This plate carries the elbow motor of a small robot arm, and is the face that gallery visitors see. Take the motor's axis as datum.

- Motor: on the room side, shaft toward the wall. Flange 42.3 square, pilot 22 diameter and 2 high, four clearance holes on a 31 square through ears 4 thick. It weighs 0.21 kg and gives up to 0.21 N m.
- Hub: 22 diameter, turns on the shaft, near face 8.5 behind the motor's flange.
- Column: four 6 mm spacers meet the wall side at 17.5 either side and 106 above and below. Each has an M3 threaded end that passes through.
- Home switch: flat, 3 thick, on the wall side, held by two M3 x 8 screws 17.5 and 34.5 above the axis. The upper one lies beyond the motor, and no trace of it should show from the room.

Dry indoor air; one piece.

The hub fixes the thickness: it turns 8.5 mm behind the flange, so an 8 mm plate clears it by 0.5. I mill it from opaque white acrylic, which is white right through and needs no paint. Opal acrylic lets light through, and the switch and its upper screw would show as shadows.

The plate is 44 x 222. That covers the 42.3 mm motor and leaves 5 mm beyond the spacers' centres at each end. A 22.1 mm bore centres the motor on its pilot. The motor's M3 holes are tapped straight into the acrylic. Torque loads each screw with 0.21 / (4 x 0.0219) = 2.4 N, which such a thread bears easily.

The spacers pass through 3.2 mm holes. The two switch holes are blind, drilled flat 6.5 deep from the wall side, and leave 1.5 mm of whole face. They are tapped 5.75 deep for the 5 mm of screw that enters. The room-side edge is rounded to 2 mm and the corners to 4.

The part in CadQuery (millimetres):

```python
"""Front plate."""

import cadquery as cq

M3_CLEAR = 3.2
EDGE_BREAK = 0.3  # lead-in of the pilot's bore
COLUMN_W, COLUMN_R = 44, 4
STUD_X, STUD_Y = 17.5, 106
STUDS = [(x, y) for y in (-STUD_Y, STUD_Y) for x in (-STUD_X, STUD_X)]
FRONT_L, FRONT_T, FRONT_EDGE_R = 222, 8, 2
MOTOR_PITCH = 31
MOTOR_PILOT = 22
MOTOR_HOLES = [(x, y) for x in (-MOTOR_PITCH / 2, MOTOR_PITCH / 2) for y in (-MOTOR_PITCH / 2, MOTOR_PITCH / 2)]
PILOT_BORE = MOTOR_PILOT + 0.1
HUB_D = 22
HOME_PITCH = 17
HOME_END = 5
HOME_AT = (0, HUB_D / 2 + 1.5)
HOME_HOLES = [(HOME_AT[0], HOME_AT[1] + HOME_END + y) for y in (0, HOME_PITCH)]
HOME_TAP_DEEP, HOME_DRILL_DEEP = 5.75, 6.5  # flat floors, which keep the front plate's face whole

plate = (
    cq.Workplane("XY")
    .box(COLUMN_W, FRONT_L, FRONT_T, centered=(True, True, False))
    .edges("|Z")
    .fillet(COLUMN_R)
    .faces(">Z")
    .edges()
    .fillet(FRONT_EDGE_R)
)
plate = (
    plate.faces(">Z")
    .workplane(origin=(0, 0, FRONT_T))
    .cskHole(PILOT_BORE, PILOT_BORE + 2 * EDGE_BREAK, 90)  # NEMA 17 pilot
    .pushPoints(MOTOR_HOLES)
    .hole(3)  # M3
    .pushPoints(STUDS)
    .hole(M3_CLEAR)
)
home_taps = cq.Workplane("XY").pushPoints(HOME_HOLES).circle(3 / 2).extrude(HOME_TAP_DEEP)  # M3
home_drills = cq.Workplane("XY").pushPoints(HOME_HOLES).circle(2.5 / 2).extrude(HOME_DRILL_DEEP)

result = plate.cut(home_taps).cut(home_drills)
```
